- Crosses under the palm of a hand control, ties its two sides together and carries the hand. 12 a year.
- Datum: the midline, on the lower edges of the side plates; x ahead, z up.
- Side plates: 4 mm thick, inner faces 65 mm from the midline. On the near side a 5 mm link's edge lies at the same height, 48 to 53 mm out.
- M3 threads above: near, x 4.6, 50.5 mm out; far, in a printed part, x 3.4, 56.5 mm out.
- Gear wheels and lever hubs, up to 18.5 mm in radius, turn 53 to 65 mm out on both sides, axis at x 27.5, z 5.9. On the same axis the hubs of two finger cages, 12.6 mm in radius, turn 48 to 53.5 mm out.
- A thumb link's disc, 23.4 mm across, must be stopped with its centre at x -8.3, z -16.2. It runs 57 to 64.5 mm out on the near side and pushes with up to 250 N, mostly upward.
- A 15 x 1.5 mm strap holds hands 80 to 94 mm wide down on the bar.

The bar lies against a palm and stops a moving link, so acetal suits: smooth, unaffected by sweat and quiet when struck. It is milled, because the nose's position sets the thumb's travel.

It is 138 mm long, 19 mm wide and 6 mm thick. Beside the wheels it narrows to 8.5 mm, which leaves 1.4 mm to their teeth. The ends widen again under the side plates.

The nose stands 2.7 mm out behind, where the disc's rim meets its lower edge. The push presses the bar up against link and plate, 12 mm apart. With 219 N upward, 219 x 12 / 4 = 657 N mm; on the 8.5 x 6 mm neck that is 13 MPa. The rest of the push, 121 N, drives the nose ahead, 10.2 mm outside the near screw: 121 x 10.2 = 1234 N mm. Across the screw hole the neck's section modulus is 61 mm³, so that is 20 MPa, the highest in the bar; acetal yields at about 65 MPa.

Two 18.4 x 3.4 mm slots start 40 mm out, so the strap draws even the narrowest hand to the middle. The bar swells behind each slot to keep 3.8 mm of wall. Both screw holes are 3.8 mm, to allow for the printed part above.

CAD program (CadQuery, mm):

```python
"""Palm bar. Ties the side plates under the hand; the notches clear the wheels, and the near nose stops the thumb's swing.

Z = 0 is the underside, 6 mm below the brief's datum; the near side lies toward -Y.
"""

import math
import cadquery as cq

THUMB_RANGE = (-15, 25)
THUMB_PIVOT = (68, 49.5)
LINK_LEAN = -3
PLATE = 4  # acetal plates and aluminium strip
PLAY = 0.05
POST_FLANGE = 1.5
POST_SEAT = 1


def polar(r, angle, about=(0, 0)):
    return (about[0] + r * math.cos(math.radians(angle)), about[1] + r * math.sin(math.radians(angle)))


def turned(point, angle, about=(0, 0)):
    return polar(point[1], angle + 90, polar(point[0], angle, about))


HAND_Y, SIDE_Y = 48, 65  # half the clear width for the hand, which takes a large man's 94; inner faces of the side plates
WRIST_LINK = 5  # thick
PALM_AT, PALM_LEAN = (88, 40.5), -7  # a point on the side plates' lower edge, and its slope
PALM_WIDTH, PALM_THICK, PALM_NECK, PALM_NOTCH, PALM_SCREW = 19, 6, 8.5, 18, 4.6
FAR_PALM_SCREW = 3.4  # lies further back, so that the printed part above keeps a full wall round its threaded insert
WIDE_HOLE = 3.8  # for an M3 screw between a printed piece and a cut one
HAND_STRAP_X = 7
HAND_STRAP_Y = 40
HAND_SLOT = (18.4, 3.4)
PALM_LOBE = (-6, 37, 46.5)  # widens the bar behind each slot: x, and from y to y
DISC_AT = (0, -26)
DISC_D = 23.4
LINK = 7.5
POST_Y = SIDE_Y + POST_SEAT - POST_FLANGE  # the faces of the flanges inside the side plates
NEAR_LINK_Y = PLAY - POST_Y
LINK_IN = NEAR_LINK_Y + LINK

PALM_SCREWS = [(PALM_SCREW, -HAND_Y - WRIST_LINK / 2), (FAR_PALM_SCREW, (HAND_Y + SIDE_Y) / 2)]  # into the 5 mm link on the near side, and into the printed part on the far side
DISC_AHEAD = turned(turned(DISC_AT, LINK_LEAN + THUMB_RANGE[1], (THUMB_PIVOT[0] - PALM_AT[0], THUMB_PIVOT[1] - PALM_AT[1])), -PALM_LEAN)
PALM_NOSE = DISC_AHEAD[0] + math.sqrt((DISC_D / 2) ** 2 - (DISC_AHEAD[1] + PALM_THICK) ** 2)


def palm_bar_corners():
    """The outline's corners (x, y, radius)."""
    end, notch, (lobe, lobe_from, lobe_to) = SIDE_Y + PLATE, SIDE_Y - PALM_NOTCH, PALM_LOBE
    far = [(PALM_WIDTH, notch, 2), (PALM_NECK, notch, 2), (PALM_NECK, SIDE_Y, 2), (PALM_WIDTH, SIDE_Y, 1), (PALM_WIDTH, end, 1), (0, end, 1),
           (0, SIDE_Y, 1.6), (PALM_NOSE, SIDE_Y, 0.5), (PALM_NOSE, -LINK_IN, 0.5), (0, -LINK_IN, 1.6), (0, lobe_to, 1.6), (lobe, lobe_to, 3), (lobe, lobe_from, 4), (0, lobe_from + lobe, 4)]
    return far + [(x, -y, r) for x, y, r in far[::-1]]


corners = palm_bar_corners()
bar = (
    cq.Workplane("XY")
    .polyline([(x, y) for x, y, r in corners])
    .close()
    .pushPoints([(HAND_STRAP_X, side * (HAND_STRAP_Y + HAND_SLOT[1] / 2)) for side in (-1, 1)])
    .slot2D(*HAND_SLOT)
    .pushPoints(PALM_SCREWS)
    .circle(WIDE_HOLE / 2)
    .extrude(PALM_THICK)
)
for x, y, r in corners:
    bar = bar.edges("|Z").edges(cq.selectors.NearestToPointSelector((x, y, PALM_THICK / 2))).fillet(r)

result = bar
```
